- Carries a small support wheel behind the right half of a squeegee; the wheel limits how far the rubber blades bend.
- Datum: an M5 thread in the beam's flat top, which is 55 mm above the floor. A second M5 is 20 mm outboard and 4 mm forward.
- Wheel: 50 mm across, with its middle 57 mm outboard and its axle 63 mm behind the datum. It turns on a shoulder screw, 8 x 25 mm with an M6 end, whose shoulder bears on a 1.6 mm washer.
- With new blades the wheel hangs 3 mm clear. Its height must be adjustable from 2 mm lower to 7 mm higher.
- Wing screws on the beam's rear face reach 41 mm behind the datum.
- Load: 25 N in work. If someone steps on the beam, 400 N; it may bend then, but not break.
- Wet; 300 a year.

The wheel hangs behind and below a flat beam top, so one piece folded once is enough: a foot on the beam, and a flange that goes down beside the wheel. I cut it by laser from 4 mm stainless 304 and tumble it.

The flange starts 41 mm behind the datum, where the wing screws end, so the blade can be changed with the bracket in place. The axle sits in an upright slot, 6.4 mm wide, whose centres run from 26 to 35 mm above the floor. That gives the 2 mm down and 7 mm up.

In work the foot bends by 25 × 63 = 1.6 N m at its screws. On 37.5 × 4 mm of steel that is 16 MPa. A step of 400 N makes about 250 MPa in bending alone, above 304's yield of some 210 but far below its strength of 520. So it bends, as the brief allows.

CAD program (build123d, mm):

```python
"""Right trail bracket. The origin is on the floor in the machine's middle plane; y points to the rear and z up. The brief's datum lies at (-128, 259, 55)."""

from build123d import *

BEAM_TOP = 55
TRAIL_X = 165
TRAIL_Y = 322
TRAIL_D = 50
TRAIL_T = 4
TRAIL_SCREWS = [(128, 259), (148, 255)]
TRAIL_Z, TRAIL_SET = TRAIL_D / 2 + 3, (-2, 7)  # the blades bend over by 3 before the wheels touch; the axles are set up in slots as the blades wear


def folded(corners, t, r):
    """The section of a sheet t thick whose middle line runs through the corners, bent to an inside radius r."""
    with BuildSketch() as section:
        with BuildLine():
            FilletPolyline(corners, radius=r + t / 2)
        trace(line_width=t)
    face = section.sketch.clean().face()
    return face if face.normal_at().Z > 0 else -face


def spots(frame, points, z=0, down=False):
    """Places at (x, y) points on a plane of the frame; down turns them over."""
    frame = frame.location if isinstance(frame, Plane) else frame
    return [frame * Pos(x, y, z) * Rot(180 * down, 0, 0) for x, y in points]


def bore(places, d, depth, lead=0):
    """Drills into the part being built, down the -z of each place, from lead above it."""
    add([p * Solid.make_cylinder(d / 2, depth + lead, Plane.XY.offset(-depth)) for p in places], mode=Mode.SUBTRACT)


FLOOR = Location()


def make_left_trail_bracket():
    """Holds a support wheel behind the blade."""
    x, z = TRAIL_X - TRAIL_T / 2 + 6, BEAM_TOP + TRAIL_T / 2
    with BuildPart() as bracket:
        extrude(Plane.XZ.offset(-TRAIL_Y - 12) * folded([(x - 52, z), (x, z), (x, TRAIL_Z - 12)], TRAIL_T, TRAIL_T + 1), amount=TRAIL_Y + 12 - 245)
        with Locations((x + 1, TRAIL_Y - 22 - 40, 30)):  # the flange starts behind the blade's screws
            Box(20, 80, 70, mode=Mode.SUBTRACT)
        bore(spots(FLOOR, TRAIL_SCREWS, BEAM_TOP + TRAIL_T), 5.5, TRAIL_T)
        with BuildSketch(Plane.YZ.offset(x)):
            SlotCenterPoint((TRAIL_Y, TRAIL_Z + sum(TRAIL_SET) / 2), (TRAIL_Y, TRAIL_Z + TRAIL_SET[1]), 6.4)
        extrude(amount=TRAIL_T / 2, both=True, mode=Mode.SUBTRACT)
    return bracket.part


result = mirror(make_left_trail_bracket(), Plane.YZ)
```
